Joins a camera case to the shaft that tilts it.

- Datum: the case's flat side, square to the tilt axis.
- Case: four M3 threads on a 34 mm circle, and an 11 mm wire hole on the axis.
- Shaft: 12 mm, hollow for the camera's wires, with a flat 0.5 mm deep. Its end stands 2 mm off the case.
- The fixed tower's wall begins 18 mm from the case.
- Torque: 3 N m, 4 N m at peak. The camera weighs about 1 kg.
- The camera must come off its shaft without opening the case.
- Outdoors; 40 a year.

Only 18 mm separates case and tower, and the wires need the middle. That suggests a short flanged sleeve, turned from 6061-T6 and anodised.

The flange is 44 mm across and 4 mm thick, wide enough for screws on the 34 mm circle. At 4 N m each of the four carries 4 / 0.017 / 4 = 59 N. The boss is 22 mm across, and the whole hub is 17 mm long, so it turns 1 mm clear of the tower.

The bore is reamed to 12 mm and holds 15 mm of shaft. An M5 set screw through the 5 mm wall bears on the shaft's flat. It lies 11 mm from the case, in the open gap, where a key reaches it. Loosening that one screw frees the hub from the shaft with the case still closed.

CAD program (build123d, mm):

```python
"""Tilt hub."""

import math
from build123d import *

CLEAR = {3: 3.4, 4: 4.5, 5: 5.5, 6: 6.6, 8: 9, 10: 11, 12: 12.5, 16: 16.5, 20: 21}  # ISO 273 medium up to M10, closer above
LEAD_IN = 0.5
HEAD_SHAFT = 12
TILT_HUB = (44, 4, 22, 17)
TILT_CIRCLE = 34
FLIP = Rot(180, 0, 0)
HERE = Location()
ALONG_Y = Plane.XZ.location  # a sketch's x, y, z become x, z, -y


def polar(r, degrees):
    return r * math.cos(math.radians(degrees)), r * math.sin(math.radians(degrees))


def circle_of(d, count, start=0):
    return [polar(d / 2, start + 360 * k / count) for k in range(count)]


def spots(points, z=0, way=1, frame=HERE):
    """Places on a face at height z, which looks up (way 1) or down (way -1)."""
    return [frame * Pos(x, y, z) * (HERE if way > 0 else FLIP) for x, y in points]


def facing(at, way):
    return Plane(at, z_dir=way).location


def turned(*corners, frame=HERE, mode=Mode.ADD):
    """Revolves a section through corners (diameter, z) or (diameter, z, chamfer)."""
    with BuildSketch() as section:
        Polygon(*[(d / 2, z) for d, z, *_ in corners], align=None)
        for d, z, *edge in corners:
            if edge:
                chamfer(section.vertices().sort_by_distance((d / 2, z, 0))[0], edge[0])
    revolve(section.sketch.moved(frame * ALONG_Y), axis=Axis.Z.located(frame), mode=mode)


def drill(places, d, depth):
    """Holes into the faces that places stand on; at a thread's size, tapped holes."""
    with Locations(*places):
        Cylinder(d / 2, depth, align=(Align.CENTER, Align.CENTER, Align.MAX), mode=Mode.SUBTRACT)


TILT_SET_Z = 11

flange, flange_t, boss, length = TILT_HUB
with BuildPart() as hub:
    turned((HEAD_SHAFT, 0), (flange, 0), (flange, flange_t, LEAD_IN), (boss, flange_t), (boss, length, LEAD_IN), (HEAD_SHAFT, length, LEAD_IN))
    drill(spots(circle_of(TILT_CIRCLE, 4, 45), 0, -1), CLEAR[3], flange_t)
    drill([facing((boss / 2, 0, TILT_SET_Z), (1, 0, 0))], 5, boss / 2)

result = hub.part
```
